A ball screw drives a knee joint at up to 4,000 rpm. Its far end needs a support that keeps it from whipping.

- The screw ends in a journal of 6 mm diameter, 7.5 mm long, for a 6 x 13 x 5 mm ball bearing.
- The screw's axis runs 28 mm from a flat aluminium face, 36 mm wide, in a plate 8 mm thick. A guide rail fills the flat up to the start of the journal; the flat ends 8.8 mm beyond that.
- Thrust and side load are held elsewhere. What remains is part of the screw's 135 g.
- Two links pass, 13 mm to each side of the axis and at least 15 mm off the face. A rod between them sweeps past the side away from the face, and comes within 9.5 mm of the axis.
- The support must be able to settle on the screw's true line at assembly.
- 200 a year, indoors.

The support has almost no load but very little room, so its outline follows what moves past it. It is a plate 8 mm thick, milled from 7075 in two set-ups: the bores, the round end and the foot's face from a broad side, the steps beside the neck and the screw holes from the neck's end. That leaves the steps' inner corners sharp.

The neck is 18 mm wide, which leaves 4 mm to each link. Its end is an arc that reaches only 8.3 mm beyond the axis, so the sweeping rod clears it by more than 1 mm. That leaves 1.8 mm of wall round the bearing.

The bearing's bore is 12.99 mm, a light press fit, and 6 mm deep for the 5 mm bearing. Behind it a 10.5 mm hole lets the journal turn freely.

At the face the neck widens to a foot of 34 mm, 5 mm thick, which stays below the links. Two M3 screws, 26 mm apart, go through 3.4 mm holes. Their play lets the block find the screw's line along the face before they are tightened. Off the face it has no play, so the foot's face lies only 27.5 mm from the bearing's axis, 0.5 mm short of the plate. At a general tolerance of ±0.2 mm the screw may run 0.2 mm nearer the face, and the foot come out 0.2 mm longer: a foot that reached the full 28 mm could force the screw 0.4 mm off its line. Shims under the foot, 0.5 mm if both are true to size, bring the block to the screw.

The model, in CadQuery:

```python
"""Tail block. z runs along the screw's axis, and the journal goes from z = -149 toward -z; the aluminium face lies at x = 28."""

import cadquery as cq

CLEAR = {3: 3.4, 4: 4.5, 5: 5.5, 6: 6.6, 8: 9}  # ISO 273, medium
LEAD_IN = 0.4
BEARING_GRIP = 0.012
SPINE_IN = 28
TAIL_FACE = SPINE_IN - 0.5  # shims fill the gap under the foot
TAIL_BEARING_D = 13
TAIL_Z, TAIL_FOOT, TAIL_SCREWS = (-157.5, -149.5), 22.5, [(-13, -153.5), (13, -153.5)]

part = (
    cq.Workplane("XY", origin=(0, 0, TAIL_Z[0]))
    .moveTo(0, 9)
    .threePointArc((-8.3, 0), (0, -9))
    .lineTo(TAIL_FOOT, -9)
    .lineTo(TAIL_FOOT, -17)
    .lineTo(TAIL_FACE, -17)
    .lineTo(TAIL_FACE, 17)
    .lineTo(TAIL_FOOT, 17)
    .lineTo(TAIL_FOOT, 9)
    .close()
    .extrude(TAIL_Z[1] - TAIL_Z[0])
)

# 686 bearing
part = part.faces(">Z").workplane(origin=(0, 0, 0)).cboreHole(10.5, TAIL_BEARING_D - BEARING_GRIP, 6)
part = part.faces(">Z").edges("%CIRCLE").edges(cq.selectors.RadiusNthSelector(0)).chamfer(LEAD_IN)

part = part.faces(">X").workplane(origin=(0, 0, 0)).pushPoints(TAIL_SCREWS).hole(CLEAR[3], TAIL_FACE - TAIL_FOOT)

result = part
```
